One three-phase winding is to turn two magnet rotors in opposite directions at 7,000 rpm, with 2 N m for the pair, and this part carries its field at 233 Hz. The rotors have four poles each, are 32 mm across and 43 long, lie on axes 60 apart with unlike poles facing, and each runs in a fixed can 36.4 outside. The housing's seat is an oval of radius 37 round both axes with 44 of length for the part; coils of 0.75 wire are laid by a needle 3 wide, everything is then potted, and 1,000 are needed a year.

At 233 Hz solid iron would overheat, so the core is a stack of 0.35 mm electrical steel. About 126 sheets fill 44 mm; at 126,000 sheets a year a stamping tool pays, and it also forms the interlocks that hold the stack.

One sheet serves both rotors. Six teeth stand round each bore, and the two teeth on the centre line join, so flux crosses straight from one rotor to the other.

- **Bores 36.5:** 0.05 clear of the can all round, as every extra tenth weakens the field.
- **Teeth 9 wide:** the yoke behind the outer slots is at least 6.6, more than the half tooth of flux that it carries.
- **Shoes 14 wide:** they leave slot mouths 4.7 wide at the bore, enough for the 3 mm needle.
- **Outline radius 36.97:** 0.03 under the seat, so the stack slides in and can be glued.

The model, in build123d:

```python
"""Stator core."""

import math
from functools import cache
from build123d import *

SIDES = (-1, 1)
LOBES = 3
ROLL_R = 5
SPACING = 4 * LOBES * ROLL_R
STACK_L = 44
STATOR_R = 37
STATOR_BORE = 36.5
POLES = 6
TOOTH_W = 9
SHOE_W = 14
SHOE_R = 20
YOKE_R = 27.5
SLOT_CORNER = 0.6
SLOT_BACK = 9


def outline(points, plane=Plane.XY):
    """A polygon; a third number rounds that corner."""
    with BuildSketch(plane) as sketch:
        with BuildLine():
            Polyline([p[:2] for p in points], close=True)
        make_face()
        for p in points:
            if len(p) == 3:
                fillet(sketch.vertices().sort_by_distance((p[0], p[1], 0))[0], p[2])
    return sketch.sketch


def grid(across, high, centre=(0, 0)):
    """Four places round a centre; two if high is 0."""
    return [(centre[0] + s * across / 2, centre[1] + t * high / 2) for s in SIDES for t in (SIDES if high else (0,))]


SHAFTS = grid(SPACING, 0)


def slot_wall(inset=0):
    """Corners of the slot beside the tooth that lies along x, from shoe to shoe."""
    pitch, corner = 2 * math.pi / POLES, SLOT_CORNER - inset
    shoe, flank, yoke = SHOE_R + inset, TOOTH_W / 2 + inset, YOKE_R - inset
    near = [(shoe, SHOE_W / 2), (shoe, flank, corner), (yoke, flank, corner)]
    far = [(x * math.cos(pitch) + y * math.sin(pitch), x * math.sin(pitch) - y * math.cos(pitch), *r) for x, y, *r in near[::-1]]
    return [*near, (yoke, yoke * math.tan(pitch / 2), SLOT_BACK - inset), *far]


def lamination(radius, thickness):
    slot = outline(slot_wall() + [(SHOE_W / 2 / math.tan(math.pi / POLES), SHOE_W / 2)])
    with BuildPart() as part:
        with BuildSketch():
            SlotCenterToCenter(SPACING, 2 * radius)
            with Locations(*SHAFTS):
                Circle(STATOR_BORE / 2, mode=Mode.SUBTRACT)
                with PolarLocations(0, POLES):
                    add(slot, mode=Mode.SUBTRACT)
        extrude(amount=thickness)
    return part.part


@cache
def make_stator_core():
    return lamination(STATOR_R - 0.03, STACK_L)


result = make_stator_core()
```
